Needed: 4,000 a year of the lower pivot for a robot claw's jaws. The lowest finger of each jaw swings on it, below a fixed frame plate. Heights are measured down from the plate's underside.

- Plate: an M3 captive nut on the pivot axis, on the plate's far side. The screw comes from below; its head is 5.6 mm across and 2.4 mm high.
- Finger: 1.9 mm thick, upper face at 2.4 mm, anodised aluminium. Its hole is reamed to 8.985 mm before anodising.
- The finger hangs from the rest of its jaw, and its height varies by up to 0.7 mm in all. It must never be clamped.
- If the jaw is forced upwards, the pivot must catch it within 1.3 mm.
- The finger is lifted onto the pivot from below.
- Nothing may reach lower than 6.7 mm.
- Swing 60°, dry. Side load 160 N at servo stall, about 25 N otherwise.

The screw must be tight and the finger free, so the two can't share a face. I turn a flanged bush from C360 brass, which runs dry on anodised aluminium. The screw clamps only the bush to the plate.

The flange is 1.5 mm thick, which leaves 0.9 mm above the finger, or 0.55 to 1.25 mm with the scatter: the finger is never clamped, and the jaw is caught within the 1.3 mm allowed. At 11 mm across it overlaps the hole by 1 mm all round.

The spigot is 8.935 mm, 0.05 mm under the reamed hole. It is 4.9 mm long, so it stands 2.1 mm out below the finger and a low finger stays on it. At 160 N the pressure is 160 / (8.9 × 1.9) = 9.5 MPa.

A recess 6 mm wide and 2.6 mm deep sinks the screw head, so the whole pivot ends at 6.4 mm. A 0.3 mm chamfer guides the finger on.

CAD program (CadQuery, mm):

```python
"""Pivot bush. Screwed tight with its flange against the bottom plate. The finger floats on its spigot, in whose end the screw's head lies sunk.

Drawn upside down: z = 0 is the flange's shoulder, 1.5 mm below the plate, and the spigot points up.
The Z_ heights count upward from 6.7 mm below the plate's underside.
"""

import cadquery as cq

SHEET = 1.9  # the stock gauge for 2 mm sheet
M3_CLEAR = 3.2
HEAD_H = 2.4
SERVO_STANDOFF = 10
BEARING_D = 9
PIVOT_HOLE = BEARING_D - 0.015  # the finger's hole, reamed N6 before anodising
BRACKET_H = 57
FRAME_H = 47  # between the plates
PIVOT_PLAY, LEAD_IN = 0.05, 0.3
SPIGOT_D = PIVOT_HOLE - PIVOT_PLAY
LOWER_FLOAT = 0.9  # from the bush's flange down to the finger: room for the scatter in its height, but little enough to catch the jaw
BUSH_D, BUSH_SPIGOT, BUSH_RECESS_D, BUSH_RECESS = 11, 4.9, 6, 2.6
SERVO_UP = 10
EAR_T = 2.5
COLLAR_H = 2.4
SPLINE_H = 3.8
SPLINE_TOP = SERVO_UP + COLLAR_H + SPLINE_H
SLEEVE_FLANGE = 0.5
HORN_WEB = 2.5
Z_LOW = HEAD_H  # underside of the bottom fingers
Z_TOP = Z_LOW + SHEET + BRACKET_H  # underside of the top fingers
Z_EARS = Z_TOP - HORN_WEB - SPLINE_TOP
Z_STANDOFF = Z_EARS + EAR_T + SLEEVE_FLANGE
Z_TOP_PLATE = Z_STANDOFF + SERVO_STANDOFF
Z_BOTTOM_PLATE = Z_TOP_PLATE - FRAME_H - SHEET
Z_BUSH = Z_LOW + SHEET + LOWER_FLOAT
BUSH_FLANGE = Z_BOTTOM_PLATE - Z_BUSH

bush = (
    cq.Workplane("XY")
    .circle(BUSH_D / 2)
    .extrude(-BUSH_FLANGE)
    .faces(">Z")
    .workplane()
    .circle(SPIGOT_D / 2)
    .extrude(BUSH_SPIGOT)
    .faces(">Z")
    .edges()
    .chamfer(LEAD_IN)
    .faces(">Z")
    .workplane()
    .cboreHole(M3_CLEAR, BUSH_RECESS_D, BUSH_RECESS)
)

result = bush
```
